Design the arm that joins a drone's motor to its body. 12,000 a year.

Datum: the centre of the motor's seat, x outward along the arm, z up the rotor axis. A clamp grips the arm inboard of x −140, with two 4.9 mm sleeves crossing it at (x −153.2, z −21.3) and (−154.0, −29.8). The motor's holder grips the outer end, from x −18.5 to 13, and keys it with 3.9 mm pegs from both sides at (0, −13.5). Between these neighbours there is room from z −5 to −38, and 17 mm of width.

A speed controller, 52 × 22 × 7 mm, must ride inside and give its heat to the arm. Motor leads enter at the outer end, and supply leads leave at the inner one.

The rotor lifts 10 N and blows straight down on the arm, so keep it narrow. It hovers at up to 118 turns a second; with about 110 g at its outer end, the arm must not resonate there.

The controller sets the section. A round tube would need a bore of at least 22 mm, too wide for the room and for the wash. Stood on edge in a teardrop 29 mm high, the controller needs only 15 mm of width, with the round edge up.

That is no stock shape, but it is constant along the arm, and 12,000 pieces a year pay for an extrusion die. 6063-T6 extrudes well in a thin wall and carries the heat away.

Strength is easy: 10 N × 140 mm gives about 5 MPa at the clamp with a 0.8 mm wall. Stiffness matters more. Sideways the arm gives about 110 N/mm; with some 110 g at the tip it rings near 160 Hz, above hover.

The tube is sawn square to 195 mm, from x −182 to 13, and left open at both ends for the leads. Cross holes of 5 mm for the sleeves and 4 mm for the pegs leave 0.1 mm of play. It is anodised.

The part in FreeCAD (millimetres):

```python
"""Arm tube."""

import math

import FreeCAD as App
import Part
from FreeCAD import Vector

DIAGONAL = 450  # between opposite propeller seats
DIHEDRAL = 5  # the arms rise outward, and the rotor axes lean in by as much
PROP_SEAT_Z = 248.5
PLATE_GAP = 35
LOWER_T = 2
LOWER_Z = 163
DECK_Z = LOWER_Z + LOWER_T
TUBE_W, TUBE_H, TUBE_TIP_R, TUBE_WALL = 15, 29, 2, 0.8
TUBE_Z = -13.5  # centre of its round edge
TUBE_START, TUBE_END = -182, 13
TUBE_R = TUBE_W / 2
TUBE_TIP_Z = TUBE_R + TUBE_TIP_R - TUBE_H
FLANK_R = (TUBE_R**2 + TUBE_TIP_Z**2 - TUBE_TIP_R**2) / (2 * (TUBE_R - TUBE_TIP_R))
CLAMP_AT = 70
CLAMP_Z = DECK_Z + PLATE_GAP / 2
CROSS_BOLTS = [(7, -0.5), (7, -9)]  # x and z in the clamp; raised to leave the tube an edge round the lower hole
CRUSH_HOLE = 5
PEG_HOLE = 4
PEG_X = 0
PROP_Z = 32


def teardrop(start, grow=0.0):
    """The arm's section about the centre of its round edge, grown all round."""
    nose, tip, flank = TUBE_R + grow, TUBE_TIP_R + grow, FLANK_R + grow
    way = math.atan2(TUBE_TIP_Z, FLANK_R - TUBE_R)
    x, y = tip * math.cos(way), TUBE_TIP_Z + tip * math.sin(way)
    mid_x = TUBE_R - FLANK_R + flank * math.cos(way / 2)
    mid_y = flank * math.sin(way / 2)

    def arc(*points):
        return Part.Arc(*[Vector(start, u, TUBE_Z + v) for u, v in points]).toShape()

    return Part.Face(Part.Wire([
        arc((-nose, 0), (0, nose), (nose, 0)),
        arc((nose, 0), (mid_x, mid_y), (x, y)),
        arc((x, y), (0, TUBE_TIP_Z - tip), (-x, y)),
        arc((-x, y), (-mid_x, mid_y), (-nose, 0)),
    ]))


def tube_room(start, end, grow=0.0):
    """The teardrop along an arm, in the arm's frame."""
    return teardrop(start, grow).extrude(Vector(end - start, 0, 0))


def cross_hole(x, z, diameter):
    return Part.makeCylinder(diameter / 2, 2 * TUBE_W, Vector(x, -TUBE_W, z), Vector(0, 1, 0))


SEAT = App.Placement(
    Vector(DIAGONAL / 2, 0, PROP_SEAT_Z), App.Rotation(Vector(0, 1, 0), -DIHEDRAL)
) * App.Placement(Vector(0, 0, -PROP_Z), App.Rotation())
CLAMP = App.Placement(Vector(CLAMP_AT, 0, CLAMP_Z), App.Rotation())
ARM_IN_CLAMP = CLAMP.inverse() * SEAT
TUBE_BOLTS = [ARM_IN_CLAMP.inverse().multVec(Vector(x, 0, z)) for x, z in CROSS_BOLTS]

tube = tube_room(TUBE_START, TUBE_END)
tube = tube.cut(tube_room(TUBE_START, TUBE_END, -TUBE_WALL))
for bolt in TUBE_BOLTS:
    tube = tube.cut(cross_hole(bolt.x, bolt.z, CRUSH_HOLE))
tube = tube.cut(cross_hole(PEG_X, TUBE_Z, PEG_HOLE))

result = tube
Part.show(result)
```
